The job: a shaft that carries the spinning housing of a drone motor in its two bearings. Drive torque goes straight from the housing to the propeller, not through the shaft.

From the motor's flange upward: bearings of 8 mm bore at z 0.5 to 5.5 and z 31.5 to 36.5, then a 1 mm shim. The housing has an 8 mm bore from z 37.5 to 43, with a 0.4 mm chamfer at its upper mouth. On top sits the propeller hub, with a recess 11 mm across and 2 deep that needs centring. Below the lower bearing a 16 mm hole is open down to z -9.

The rotor lifts with 62 N, and the shaft must pass this to the lower bearing's inner ring. The workshop changes bearings with hand tools, so both inner rings must slide on by hand. Up to 5,600 rpm, in damp air. Quantity: 1,600 a year.

Lift pulls the housing up, so the shaft has to hold it down from above and hook under the lower bearing. A head 10.96 mm across and 1.5 high does the first, and also centres the propeller hub in its recess. A groove 7.6 mm in diameter under the lower bearing takes a standard circlip for the second. For 62 N both are ample, and the circlip comes off with pliers.

Two diameters do the rest. Through the bearings the shaft is 7.98 mm, so the rings slide on by hand and retaining compound fills the gap. In the housing it is 8.03 mm, a 0.03 mm press over the 5.1 mm of length below the bore's chamfer.

The whole is 46.5 mm long and ends at z -2. It is turned from stainless 420, hardened so that bearing changes don't score it, and ground on both seats because rotor balance depends on them. The ends have 0.4 mm chamfers.

The model, in FreeCAD:

```python
"""Motor shaft."""

import FreeCAD as App
import Part
from FreeCAD import Vector

LEAD_IN = 0.4
GLUE_GAP = 0.04
BEARING_BORE = 8
BEARING_D = 16
BEARING_W = 5
LOWER_BEARING_Z = 0.5
UPPER_BEARING_Z = 31.5
SHIM_T = 1
SHAFT_D = BEARING_BORE - 0.02
CEILING_Z = UPPER_BEARING_Z + BEARING_W + SHIM_T
BOSS_Z = 43
SHAFT_END_Z, SHAFT_HEAD_D, SHAFT_HEAD_H, SHAFT_PRESS = -2, 11, 1.5, 0.03
CLIP_T, CLIP_GROOVE_D, CLIP_GROOVE_W = 0.8, 7.6, 0.9  # DIN 471


def tube(diameter, wall, length):
    outer = Part.makeCylinder(diameter / 2, length)
    return outer.cut(Part.makeCylinder(diameter / 2 - wall, length))


shaft = Part.makeCylinder(SHAFT_D / 2, BOSS_Z - SHAFT_END_Z, Vector(0, 0, SHAFT_END_Z))
press = Part.makeCylinder((BEARING_BORE + SHAFT_PRESS) / 2, BOSS_Z - CEILING_Z, Vector(0, 0, CEILING_Z))
head = Part.makeCylinder((SHAFT_HEAD_D - GLUE_GAP) / 2, SHAFT_HEAD_H, Vector(0, 0, BOSS_Z))  # holds the bell down and centres the blade hub
shaft = shaft.multiFuse([press, head]).removeSplitter()

ends = sorted([e for e in shaft.Edges if isinstance(e.Curve, Part.Circle)], key=lambda e: e.CenterOfMass.z)
shaft = shaft.makeChamfer(LEAD_IN, [ends[0], ends[-1]])

groove = tube(BEARING_D, (BEARING_D - CLIP_GROOVE_D) / 2, CLIP_GROOVE_W)
shaft = shaft.cut(groove.translated(Vector(0, 0, LOWER_BEARING_Z - CLIP_T)))

result = shaft
Part.show(result)
```
